The hub carries a slipping clutch on the rotor of a robot joint. It is pressed cold onto a 30.01 mm shaft end and stands on the inner ring of a 30 x 42 mm bearing, whose face is the datum. Upward from there come a threaded nut (0.5 to 3 mm), a disc spring, a 1 mm pressure plate that must turn with the hub (4.2 to 5.2), and a toothed wheel with a 0.5 mm lining on each side that must turn freely (5.2 to 9.2). The hub closes this stack from above and ends at 10.6 mm, where an encoder ring is centred on it at 48 mm. The linings are 35.6 by 48 mm. The spring pushes with up to 270 N and the clutch slips at 3.9 N m. A year takes 1800.

One turned piece of C45 can be thread, key and friction face at once, which saves height. The bore is 29.98 mm, a light press on the shaft.

The body is 35 mm across, so the linings just clear it. Its lowest part is threaded 35 x 0.75 for the nut, fine enough to set the spring's force closely in a thin wall. Two flats, 33 mm apart, run up to 5.7 mm. They key the pressure plate, so no friction torque reaches the nut and loosens it. Above the flats the body is fully round, and the toothed wheel runs there.

A collar of 48 mm, 1.4 thick, is the clutch's upper face and centres the encoder ring by its rim. The clutch's other pieces go on from below. The foot is relieved to 32.6 mm, so that it touches only the bearing's inner ring.

The part in build123d (millimetres):

```python
"""Arm brake hub. A thread for the nut, two flats that drive the pressure plate, and a collar that is the clutch's other face and the motor ring's seat"""

from dataclasses import dataclass
from typing import NamedTuple
from build123d import *

SLIP = 0.02
HUB_PRESS = 0.01
LEAD = 0.5  # lead-in chamfer
EDGE = 0.3  # broken edge
WASHER = 0.5  # sealing washer
CAP_WALL = 2
DRIVE_BOARD = 2
NUT_Z = 0.5
NUT_THICK = 2.5
PRESSURE_PLATE, LINING, COLLAR = 1, 0.5, 1.4


class Gear(NamedTuple):
    """Strain wave cup set with a hollow wave generator"""
    size: int
    d: float
    width: float
    circle: float
    screw: int
    cup: float
    boss: float
    bore: float
    boss_circle: float
    lasting: int
    peak: int
    momentary: int  # in an emergency stop
    grams: tuple


class Roller(NamedTuple):
    """Bolted crossed roller bearing"""
    bore: int
    d: int
    width: int
    race: float
    count: int
    inner_circle: float
    outer_circle: float
    screw: int
    grams: tuple


class Motor(NamedTuple):
    """Frameless 48 V torque motor"""
    d: int
    stack: int
    coil: float
    gap: float
    bore: int
    rim: float
    slots: int
    torque: float
    amps: float
    grams: tuple


class Ball(NamedTuple):
    """Sealed thin section ball bearing"""
    bore: int
    d: int
    width: int
    grams: int


class Stack(NamedTuple):
    """Hollow shaft, brake, encoders and board"""
    name: str
    tube: int
    tube_foot: int
    tube_bore: int
    seal: tuple  # outer diameter, width
    support: Ball
    rear: Ball
    hub: tuple  # thread, across flats
    nut: tuple  # diameter, across flats
    disc: int  # the clutch's friction faces
    star: tuple  # tip radius, thickness, width of a tooth
    spring: tuple  # outer diameter, fitted height
    solenoid: tuple  # length, width, height
    bolt: tuple  # diameter, height of its axis, length of the release knob
    bolt_spring: float  # newtons
    ring: tuple  # outer radius of the output ring, both radii of the motor ring, thickness
    tracks: tuple  # pole pairs and pole width of the output ring, and of the motor ring
    posts: tuple  # circle radius, lower post, upper post
    board: float
    board_bore: float
    notch: float  # radius to which the wire notches reach


class Coupling(NamedTuple):
    """A skirt over a spigot, with a circle of radial countersunk screws and a dowel that clocks it."""
    r: float
    skirt: float
    wall: float
    depth: float
    screw: int
    length: int
    count: int
    dowel: int

    @property
    def fit(self):
        return self.r - self.skirt

    @property
    def bore(self):
        return self.fit - self.wall


@dataclass
class Module:
    """One size of joint. z runs along its axis from the output face to the cap; the port for the neighbour looks along +x."""
    name: str
    output: Coupling
    port: Coupling
    port_x: float
    port_z: float
    wall: float
    web: float
    band: float
    hub: float
    plate: float
    seam: float
    rim_slant: float
    cap_round: float
    gear: Gear
    roller: Roller
    motor: Motor
    front: Ball
    stack: Stack
    lengths: dict
    cam_screw: int
    spring: tuple  # thickness and free height of the brake's disc spring
    bush: float  # outer diameter of the grommet that grips the wires

    def __post_init__(self):
        self.r = self.output.r
        self.room = self.r - self.wall
        self.teeth = self.gear.size * 2.54 / 2  # pitch radius
        self.z_roller = self.output.depth + self.web
        self.z_hub = self.z_roller + self.roller.width
        self.z_cup = self.z_hub + self.hub
        self.z_spline = self.z_cup + self.gear.cup
        self.z_plate = self.z_spline + self.gear.width
        self.z_carrier = self.z_plate + self.plate
        self.z_stator = self.z_plate + self.front.width + 2 + self.motor.coil
        self.z_roof = self.z_stator + self.motor.stack + self.motor.coil + 1
        self.z_rear = self.z_roof + 1
        self.z_top = self.z_rear + self.stack.rear.width
        self.z_deck = self.z_top + (BRAKE_PLATE if self.stack is WRIST_STACK else 0)
        self.z_support = self.z_stator + self.motor.stack - 0.5 - self.stack.support.width
        self.z_spring = self.z_top + NUT_Z + NUT_THICK
        self.z_pressure = self.z_spring + self.stack.spring[1]
        self.z_star = self.z_pressure + PRESSURE_PLATE + LINING
        self.z_collar = self.z_star + self.stack.star[1] + LINING
        self.z_end = self.z_collar + COLLAR  # of rotor shaft and brake hub
        self.z_board = self.z_deck + self.stack.posts[1]
        self.z_well = self.z_board + DRIVE_BOARD + self.stack.posts[2]
        self.z_cap = self.z_well + CAP_WALL + WASHER + 1.7
        self.z_band = self.output.depth + 1.3
        self.collar = self.front.bore / 2 + 1.2
        self.cam_circle = (self.stack.seal[0] + self.front.bore) / 2
        self.lead_z = self.z_roof + 0.1 - self.motor.coil / 2


BRAKE_PLATE = 3
ARM_STACK = Stack("Arm", tube=25, tube_foot=22, tube_bore=20, seal=(38, 7), support=Ball(25, 37, 7, 22), rear=Ball(30, 42, 7, 26), hub=(35, 33), nut=(44, 41), disc=48,
                  star=(28, 3, 7.5), spring=(48, 1.2), solenoid=(18, 16, 12), bolt=(5, 7, 1.5), ring=(17.2, 21, 28, 2.5), tracks=((32, 1.5), (64, 1.28)),
                  bolt_spring=1.2, posts=(40, 15, 25), board=52, board_bore=6.5, notch=42)
WRIST_STACK = Stack("Wrist", tube=15, tube_foot=14, tube_bore=12, seal=(21, 3), support=Ball(15, 21, 4, 4), rear=Ball(20, 27, 4, 6), hub=(24, 22.5), nut=(30, 28), disc=34,
                    star=(21.6, 2, 6), spring=(33, 0.7), solenoid=(14, 11, 7), bolt=(3, 3.5, 0), ring=(14.5, 15, 22, 2), tracks=((32, 1.28), (32, 2)),
                    bolt_spring=0.35, posts=(32.5, 10, 15), board=36.5, board_bore=5, notch=30)
LARGE_FACE = Coupling(73, 5, 8, 13, 5, 12, 12, 4)
LARGE = Module("Large", LARGE_FACE, LARGE_FACE, port_x=76, port_z=106, wall=4.5, web=8, band=11, hub=14, plate=4, seam=180, rim_slant=12, cap_round=12,
               gear=Gear(40, 135, 17, 120, 6, 28.6, 64, 32, 50, 372, 568, 1080, (850, 340, 420)), roller=Roller(55, 120, 15, 85, 8, 65, 105, 5, (631, 369)),
               motor=Motor(100, 32, 6, 75, 62, 2.5, 24, 4.9, 20, (544, 355, 334)), front=Ball(65, 80, 7, 66), stack=ARM_STACK,
               lengths=dict(roller=18, output=35, cup=20, spline=35, cam=12, solenoid=8), cam_screw=4, spring=(0.7, 1.7), bush=17)


def outline(plane, *corners):
    """A closed sketch. A third number at a corner is its chamfer, or its radius if negative."""
    with BuildSketch(plane) as sketch:
        Polygon(*[corner[:2] for corner in corners], align=None)
        for u, v, size in (corner for corner in corners if len(corner) == 3):
            vertex = sketch.vertices().sort_by_distance((u, v, 0))[0]
            chamfer(vertex, size) if size > 0 else fillet(vertex, -size)
    return sketch.sketch


def half_section(*corners):
    return outline(Plane.XZ, *corners)


def brake_hub_section(j):
    """z = 0 stands on the rear bearing."""
    s, bore, collar, top = j.stack, j.stack.rear.bore / 2 - HUB_PRESS, j.z_collar - j.z_top, j.z_end - j.z_top
    return half_section((bore, 0, EDGE), (bore + 1.3, 0), (bore + 1.3, NUT_Z), (s.hub[0] / 2, NUT_Z, LEAD), (s.hub[0] / 2, collar),
                        (s.disc / 2 - SLIP, collar), (s.disc / 2 - SLIP, top), (bore, top))


def cut_flats(across, height):
    """Cuts two flats, up to that height, into the part that is being built."""
    with PolarLocations(across / 2, 2):
        Box(across, across, height, align=(Align.MIN, Align.CENTER, Align.MIN), mode=Mode.SUBTRACT)


def hub_flats(j):
    return j.stack.hub[1], j.z_star - j.z_top


j = LARGE

with BuildPart() as hub:
    revolve(brake_hub_section(j), Axis.Z)
    cut_flats(*hub_flats(j))

result = hub.part
```
